The frame inside a pipette's head needs a top member that joins the neck above to a comb plate below. Datum is the neck's foot, 14 mm across, with 1.85 mm screw holes at (0, ±4.7). The comb's upper face lies 44 mm down and has two seats, 4.4 mm wide and 0.8 mm deep with 2.4 mm screw holes, at (-9, 6.2) and (9, -6.2). Two ground 2.5 mm shafts at (9, 6.2) and (-9, -6.2) end 1 mm above the datum; the first is tight at its lower end, the second has 0.25 mm of play. A bar 6.2 mm wide lies along the x axis, slides up and down on them and rises to 3.5 mm below the datum. Its upper 5 mm is only 4.6 mm wide at the centre, which leaves 0.3 mm beside the 4.2 mm heads of the neck's screws. A 4.5 mm pushrod passes through the centre. The housing is 19 mm deep inside. In use the member carries 50 N of pull and 60 N of push. The head is autoclaved at 121 °C off the pipette's handle, when only the bar's return springs load the member, with 14 N. 12,000 are made a year.

I make plate and legs as one PP-GF30 moulding, so that the legs need screws only at their lower ends. The plate is 29 x 18.9 mm and 3 mm thick, with a 5.3 mm hole for the pushrod and two clearance holes for the neck's screws. Its underside stops the sliding bar with 0.5 mm to spare.

The legs are 5.2 mm across at the root, which leaves 0.5 mm beside the bar, and taper to 4.3 mm, where they enter the comb's seats. Half of the 60 N push on the 11.9 mm² round the screw hole is 2.5 MPa. Each leg is cored from above over 36 mm and from below for its screw, since a solid one would sink and warp. An upper core of 28 mm would leave 7.8 mm solid between the two, 4.6 mm thick beside walls of 1.2 mm, and that would sink. One of 34 mm would leave only 1.8 mm, but its pin, twelve times as long as it is thick and free at its end, could bend under the melt and leave one wall thin. So the two cores meet, and their pins hold each other in the mould. That leaves 8.8 mm of screw hole; a 9.5 mm screw, less 1.2 mm of comb, takes 8.3 mm.

The shafts end in blind bosses that rise 2.1 mm above the plate, beside the neck. One seat is 2.475 mm and grips its shaft; the other is 2.75 mm and lets it float, so the pair can't bind.

The model, in FreeCAD:

```python
"""Yoke. The top of the frame: it is screwed under the neck, holds the guide shafts, and stands on the upper comb.
The origin is in the plate's underside, 3 mm below the neck's foot; the heights named _Z count from the ends of the pipette's tips."""

import math
import FreeCAD as App
import Part
from FreeCAD import Vector

DRAFT = 0.6
LEAN = math.tan(math.radians(DRAFT))
UP = Vector(0, 0, 1)
DOWN = Vector(0, 0, -1)
PILOT = 1.8
CLEAR = 2.4
PITCH = 9
SPARE = 0.5
HEAD_T = 22
HEAD_WALL = 1.5
ROOM_T = HEAD_T - 2 * HEAD_WALL
POCKET_Y = 6.2
GUIDES, LEGS = ([(s * k * PITCH, s * POCKET_Y) for s in (1, -1)] for k in (1, -1))
LOWER_COMB_Z = 68.5
UPPER_COMB_Z = 84.5
COMB_T = 2
LEG_D = 5.2
SPIGOT = 0.8
CROSSBAR_Z = 119
CROSSBAR_H = 8
GUIDE_D = 2.5
GUIDE_Z = LOWER_COMB_Z + 1
GUIDE_L = 62
GUIDE_SEATS = [GUIDE_D - 0.025, GUIDE_D + 0.25]  # one shaft is fast and keeps the crossbar square; the other floats, so that it cannot bind
YOKE_Z, YOKE_W, YOKE_T = CROSSBAR_Z + CROSSBAR_H + SPARE, 29, 3
NECK_SCREW_Y = 4.7
PUSHROD_D = 4.5


def rod(d, length, at=(0, 0, 0)):
    return Part.makeCylinder(d / 2, length, Vector(*at), UP)


def post(d, length, at, way=UP):
    """A boss or a core pin with draft, d across at its root."""
    return Part.makeCone(d / 2, d / 2 - LEAN * length, length, Vector(*at), way)


LEG_L = YOKE_Z - UPPER_COMB_Z - COMB_T + SPIGOT

shaft = GUIDE_Z + GUIDE_L + 0.1 - YOKE_Z
depth = ROOM_T - 0.1
yoke = Part.makeBox(YOKE_W, depth, YOKE_T, Vector(-YOKE_W / 2, -depth / 2, 0))
yoke = yoke.makeFillet(0.5, [e for e in yoke.Edges if e.BoundBox.ZLength > YOKE_T / 2])

bosses = []
holes = [rod(PUSHROD_D + 0.8, YOKE_T)]
for y in (-NECK_SCREW_Y, NECK_SCREW_Y):
    holes.append(rod(CLEAR, YOKE_T, (0, y, 0)))
for x, y in LEGS:
    bosses.append(post(LEG_D, LEG_L, (x, y, 0), DOWN))
    holes += [post(PILOT + 0.08, 9, (x, y, -LEG_L)), post(2.8, 36, (x, y, YOKE_T), DOWN)]  # the cores meet: nothing solid is left to sink, and their pins hold each other
for (x, y), seat in zip(GUIDES, GUIDE_SEATS):
    bosses.append(rod(GUIDE_D + 2.6, shaft + 1, (x, y, 0)))
    holes.append(rod(seat, shaft, (x, y, 0)))

result = yoke.multiFuse(bosses).removeSplitter().cut(holes).removeSplitter()
Part.show(result)
```
